Design the middle slide of a wafer stage with 2 µm overlay. It moves ±5 mm in x on the table and carries the y slide, which moves ±5 mm on it. 30 a year; room at 20 to 25 °C.

Datum: table's pad z = 0, wafer's axis x = y = 0.

- Guides: steel crossed rollers, each pair 18 wide, 8 high, 100 long, needing preload. Lower pairs stand on the pad along x at y = ±40. Upper pairs run along y at x = ±40, seated at z = 14. In each pair the outer rail is fixed to the part below with M3 screws, and the inner one carries the part above with M4; each has four, 25 apart and 5.5 from the pair's middle. Outside the lower pairs the pad has lips 7 high, which reach out to y = ±53.5.
- X drive: bronze nut Ø8.98 x 12, outer face at x = 54, y = 0, z = 7.5. A Ø7 backlash spring reaches from x = 62 to 34 at y = 20, same height, with up to 21 N.
- Stops: a Ø5 pin in the table at (0, -15), 4 mm proud; another is needed here at (0, 15) for the upper slide.
- Front bracket: back face y = -80, M4 holes at x = ±36, z = 7.5.
- Uprights: inner faces x = ±62.

Hard contact presses down with 47 N.

Temperature speaks for grey iron. Over 5 K, aluminium would outgrow a 100 mm steel rail by about 6 µm and bow with it; iron stays within about 0.5 µm. Continuously cast bar is sound enough to mill all over.

The plate is 108 mm wide, 134 long and 13 thick. Moved by 5 mm, it still clears the uprights by 3 mm. Its front runs on to y = -80 to meet the bracket.

Below, two channels 7 mm deep take the lower rails, whose moving halves lie against a milled shoulder. On top, each upper pair has a 7 mm lip beside it. One lip is the datum; the other holds four M3 set screws that push the rails together and take out the play.

The nut sits in a Ø9 bore with retaining compound, as a press fit could crack the iron. The spring has a pocket 20 mm deep. The underside's slot, 15 mm long over the Ø5 pin, ends the travel at ±5 mm. The second pin has its own hole on top.

The part in CadQuery (millimetres):

```python
"""Cross slide. z = 0 is its underside, 1 mm above the table's pad."""

import cadquery as cq


def both(size):
    return (-size, size)


def grid(us, vs):
    return [(u, v) for u in us for v in vs]


def row(count, pitch, middle=0):
    return [middle + pitch * (k - (count - 1) / 2) for k in range(count)]


PITCH = {2: 0.4, 3: 0.5, 4: 0.7, 5: 0.8, 6: 1, 8: 1.25, 10: 1.5, 12: 1.75}
CLEARANCE = {3: 3.4, 4: 4.5, 5: 5.5, 6: 6.6, 8: 9}
BOND_GAP = 0.02  # pins and feed nuts in grey iron, which a press fit would crack, are set in retaining compound
ROLLER_H = 8
ROLLER_HALF = 9
ROLLER_HOLE = 5.5
ROLLER_PITCH = 25
SHORT_ROLLER = 100
SLIDE_T, SLIDE_GAP, RAIL_RELIEF = 13, 1, 0.5
LIP_W, LIP_H, PRELOAD_GAP = 4.5, 7, 0.3
ALIGN = 5
SLIDE_HALF, ALIGN_TRACK = 54, 40
CROSS_FRONT = -80
FEED_D = 6
FEED_NUT_D = 9
FEED_NUT_L = 12
FEED_BRACKET_SCREWS = both(36)
FEED_SPRING_L, FEED_SPRING_OFF = 28, 20
X_STOP_PIN, Y_STOP_PIN, STOP_PIN_D, STOP_PIN_IN = (0, -15), (0, 15), 5, 6
UPRIGHT_X = 74
UPRIGHT_T = 24


def block(xs, ys, zs):
    """A block between limits."""
    size = [b - a for a, b in (xs, ys, zs)]
    return cq.Workplane("XY").box(*size, centered=False).translate((xs[0], ys[0], zs[0]))


def drill(body, plane, points, d, depth):
    return body.copyWorkplane(plane).pushPoints(points).hole(d, depth)


def tap(body, plane, points, d, depth):
    """Blind tapped holes: the core is drilled three pitches past the thread."""
    body = drill(body, plane, points, d, depth)
    return drill(body, plane, points, d - PITCH[d], depth + 3 * PITCH[d])


gap = UPRIGHT_X - UPRIGHT_T / 2 - SLIDE_HALF
reach = SLIDE_HALF + 5
rail_screws = row(SHORT_ROLLER // ROLLER_PITCH, ROLLER_PITCH)
top = cq.Workplane("XY", origin=(0, 0, SLIDE_T))
front = cq.Workplane("XZ", origin=(0, CROSS_FRONT, 0))
side = cq.Workplane("YZ", origin=(SLIDE_HALF, 0, 0))

body = block(both(SLIDE_HALF), (CROSS_FRONT, SLIDE_HALF), (0, SLIDE_T))

# In the underside: a shoulder for the moving rails, and relief over the fixed ones and their lips.
shoulder = ROLLER_H - SLIDE_GAP
outer = ALIGN_TRACK + ROLLER_HALF + LIP_W + 5
channels = (
    cq.Workplane("YZ")
    .polyline([
        (ALIGN_TRACK - ROLLER_HALF, 0),
        (ALIGN_TRACK - ROLLER_HALF, shoulder),
        (ALIGN_TRACK - 0.5, shoulder),
        (ALIGN_TRACK - 0.5, shoulder + RAIL_RELIEF),
        (outer, shoulder + RAIL_RELIEF),
        (outer, 0),
    ])
    .close()
    .extrude(reach, both=True)
    .mirror("XZ", union=True)
)
body = body.cut(channels)

# Clearance holes for ISO 10642 heads, which lie under the face by the rail relief.
body = (
    body.copyWorkplane(top)
    .pushPoints(grid(rail_screws, both(ALIGN_TRACK - ROLLER_HOLE)))
    .cskHole(CLEARANCE[4], 2 * (1.12 * 4 + RAIL_RELIEF), 90)
)

# On top: a datum lip, a preload lip, threads for the fixed rails and relief under the moving ones.
lip_in, lip_out = ALIGN_TRACK + ROLLER_HALF, ALIGN_TRACK + ROLLER_HALF + LIP_W
lip_z = (SLIDE_T, SLIDE_T + LIP_H)
body = body.union(block((-lip_out, -lip_in), both(SHORT_ROLLER / 2), lip_z))
body = body.union(block((lip_in + PRELOAD_GAP, lip_out), both(SHORT_ROLLER / 2), lip_z))

# Set screws push the second fixed rail in, one at each of its screws.
preload = cq.Workplane("YZ", origin=(lip_out, 0, 0))
body = drill(body, preload, grid(rail_screws, (SLIDE_T + ROLLER_H / 2,)), 3, LIP_W)

relief = (
    block(
        (ALIGN_TRACK - ROLLER_HALF - 1, ALIGN_TRACK + 0.5),
        both(reach),
        (SLIDE_T - RAIL_RELIEF, SLIDE_T),
    )
    .edges("|Z")
    .fillet(4.5)
)
body = body.cut(relief).cut(relief.mirror("YZ"))
body = tap(body, top, grid(both(ALIGN_TRACK + ROLLER_HOLE), rail_screws), 3, 6)

# Stop pins
travel = 2 * ALIGN - 1
width = STOP_PIN_D + 1
body = body.cut(cq.Workplane("XY").center(*X_STOP_PIN).slot2D(travel + width, width).extrude(4))
body = drill(body, top, [Y_STOP_PIN], STOP_PIN_D + BOND_GAP, STOP_PIN_IN + 1)

# Seat of the feed nut, room for the screw, and the pocket of the backlash spring.
body = drill(body, side, [(0, SLIDE_T / 2)], FEED_NUT_D, FEED_NUT_L + 1)
body = drill(body, side, [(0, SLIDE_T / 2)], CLEARANCE[FEED_D], FEED_NUT_L + 2 * ALIGN + 1)
body = drill(body, side, [(FEED_SPRING_OFF, SLIDE_T / 2)], 7.5, FEED_SPRING_L - gap)

body = tap(body, front, grid(FEED_BRACKET_SCREWS, (SLIDE_T / 2,)), 4, 9)

result = body
```
